Inside a mobile robot's hull, a computer (1.1 kg, M4 holes on 80 × 166 mm), a converter (two M4 holes 72 mm apart), a motion sensor (two M4 holes 42 mm apart) and a 116 × 90 mm power board (M3 holes on 106 × 80 mm), 1.5 kg together, need a carrier above the battery that stands 5 g shocks. Taking the middle of the hull floor's top face as datum, the battery fills 270 × 212 mm up to 78 mm and needs 50 mm above it for its leads; the floor offers M5 studs at (±153, ±80), and has nuts and stud heads up to 10 mm across at (±150, ±40) and (±150, ±62). Axle housings begin at y ±116 and the hull's walls at x ±181; 100 carriers are needed a year.

A bridge over the battery does this in one piece: a hat section of 2 mm 5052 aluminium, laser-cut and bent four times. It is dry inside the hull, so it stays bare.

The legs stand 273 mm apart inside, 1.5 mm off the battery on each side. The top's underside is 139 mm up, which leaves 61 mm for the leads. The length of 200 mm takes the computer's 166 mm hole spacing and stays 16 mm clear of the axle housings.

At 5 g the load is 74 N. Taken in the middle of a simply supported top, it gives 74 × 273 / 4 = 5050 N mm on 133 mm³, or 38 MPa, low for this alloy.

Four bends add up their errors, so the holes in one foot are round and those in the other are slots with 2 mm of travel. Holes of 11 mm let the feet lie flat over the floor's nuts and stud heads, but in the slotted foot round ones would leave the 10 mm heads only 0.5 mm each way, where the slots allow 1 mm. A carrier bent further off than that would ride up on the heads, so these four holes are slots too, 11 × 13 mm, with their length across the hull, and leave the heads 1.5 mm each way. The devices screw into clinch nuts and standoffs, so nobody has to hold a nut underneath.

CAD program (FreeCAD, mm):

```python
"""Tray. Its origin is on the ground, 99 mm below the top face of the hull's floor."""

import math

import FreeCAD as App
import Part
from FreeCAD import Vector

Y = Vector(0, 1, 0)
Z = Vector(0, 0, 1)
SIDES = (-1, 1)  # right, left
CLEAR = {1.6: 1.8, 3: 3.4, 4: 4.5, 5: 5.5, 6: 6.6, 8: 9}  # ISO 273 medium
CLINCH = {3: (4.2, 6.3, 1.5), 4: (5.4, 7.9, 2), 5: (6.4, 8.7, 2), 6: (8.7, 11, 4)}  # shank, body, height
PLATE = 4
FLOOR_Z = 95
BATTERY = (270, 212, 84)
BATTERY_PLAY = 1.5
THIN, TRAY_Y, TRAY_Z, TRAY_FOOT, TRAY_STUD = 2, 100, 240, 162, (153, 80)
BELLY_SCREW = (150, 122)
BELLY_PITCH = (45, 40)
HANGER_Y = 62
COMPUTER_AT = (-66, 0)
COMPUTER_HOLES = (40, 83)
CONVERTER_AT = (42, 52)
CONVERTER_HOLES = (0, 36)
IMU_AT = (102, 52)
IMU_HOLES = (0, 21)
POWER_AT = (66, -48)
POWER_HOLES = (53, 40)
FOOT_SLOT = 2  # the left foot is slotted, for the scatter of four bends


def corners(half, at=(0, 0)):
    return sorted({(at[0] + i * half[0], at[1] + j * half[1]) for i in SIDES for j in SIDES})


def rounded(points, radii):
    """A closed outline through the points, each corner rounded to its radius (0 leaves it sharp)."""
    starts, ends, arcs = [], [], []
    for k, (p, r) in enumerate(zip(points, radii)):
        if not r:
            starts.append(p)
            ends.append(p)
            arcs.append(None)
            continue
        a = (points[k - 1] - p).normalize()
        b = (points[(k + 1) % len(points)] - p).normalize()
        half = a.getAngle(b) / 2
        start, end = p + a * (r / math.tan(half)), p + b * (r / math.tan(half))
        middle = p + (a + b).normalize() * (r / math.sin(half) - r)
        starts.append(start)
        ends.append(end)
        arcs.append(Part.Arc(start, middle, end).toShape())
    edges = []
    for k, arc in enumerate(arcs):
        edges.append(Part.LineSegment(ends[k - 1], starts[k]).toShape())
        if arc:
            edges.append(arc)
    return Part.Wire(edges)


def bent(points, t, radii):
    """The section of bent sheet: one face runs through the points, and the metal lies to its left."""
    face = [Vector(x, 0, z) for x, z in points]
    left = [(b - a).cross(Y).normalize() for a, b in zip(face, face[1:])]
    back = [p + (a + b) * (t / (1 + a.dot(b))) for p, a, b in zip(face, left[:1] + left, left + left[-1:])]
    face_radii, back_radii = [0], [0]
    for k, r in enumerate(radii, 1):
        turns_left = left[k - 1].cross(left[k]).dot(Y) < 0
        face_radii.append(r + t if turns_left else r)
        back_radii.append(r if turns_left else r + t)
    face_radii.append(0)
    back_radii.append(0)
    return Part.Face(rounded(face + back[::-1], face_radii + back_radii[::-1]))


BELLY_BOLTS = corners(BELLY_SCREW) + corners((BELLY_PITCH[0], BELLY_SCREW[1])) + corners((BELLY_SCREW[0], BELLY_PITCH[1]))
HANGERS = corners((BELLY_SCREW[0], HANGER_Y))


def slot(x, y, z, length, d, height):
    """An upright slot along x; length is between the centres of its ends."""
    h, r = length / 2, d / 2
    outline = Part.Wire([
        Part.LineSegment(Vector(x - h, y - r, z), Vector(x + h, y - r, z)).toShape(),
        Part.Arc(Vector(x + h, y - r, z), Vector(x + h + r, y, z), Vector(x + h, y + r, z)).toShape(),
        Part.LineSegment(Vector(x + h, y + r, z), Vector(x - h, y + r, z)).toShape(),
        Part.Arc(Vector(x - h, y + r, z), Vector(x - h - r, y, z), Vector(x - h, y - r, z)).toShape(),
    ])
    return Part.Face(outline).extrude(Z * height)


def foot_holes(places, z, d=CLEAR[5]):
    holes = [Part.makeCylinder(d / 2, THIN, Vector(x, y, z)) for x, y in places if x < 0]
    return holes + [slot(x, y, z, FOOT_SLOT, d, THIN) for x, y in places if x > 0]


TRAY_BOLTS = corners(COMPUTER_HOLES, COMPUTER_AT) + corners(CONVERTER_HOLES, CONVERTER_AT) + corners(IMU_HOLES, IMU_AT)

inner, floor, under = BATTERY[0] / 2 + BATTERY_PLAY, FLOOR_Z + PLATE, TRAY_Z - THIN
hat = [(-TRAY_FOOT, floor), (-inner, floor), (-inner, under), (inner, under), (inner, floor), (TRAY_FOOT, floor)]
tray = bent(hat, THIN, (THIN,) * 4).translated(Y * -TRAY_Y).extrude(Y * (2 * TRAY_Y))

holes = foot_holes(corners(TRAY_STUD), floor)
holes += foot_holes(BELLY_BOLTS[-4:] + HANGERS, floor, 11)  # over the floor's nuts and stud heads
holes += [Part.makeCylinder(CLINCH[4][0] / 2, THIN, Vector(x, y, under)) for x, y in TRAY_BOLTS]
holes += [Part.makeCylinder(CLINCH[3][0] / 2, THIN, Vector(x, y, under)) for x, y in corners(POWER_HOLES, POWER_AT)]

result = tray.cut(holes)
Part.show(result)
```
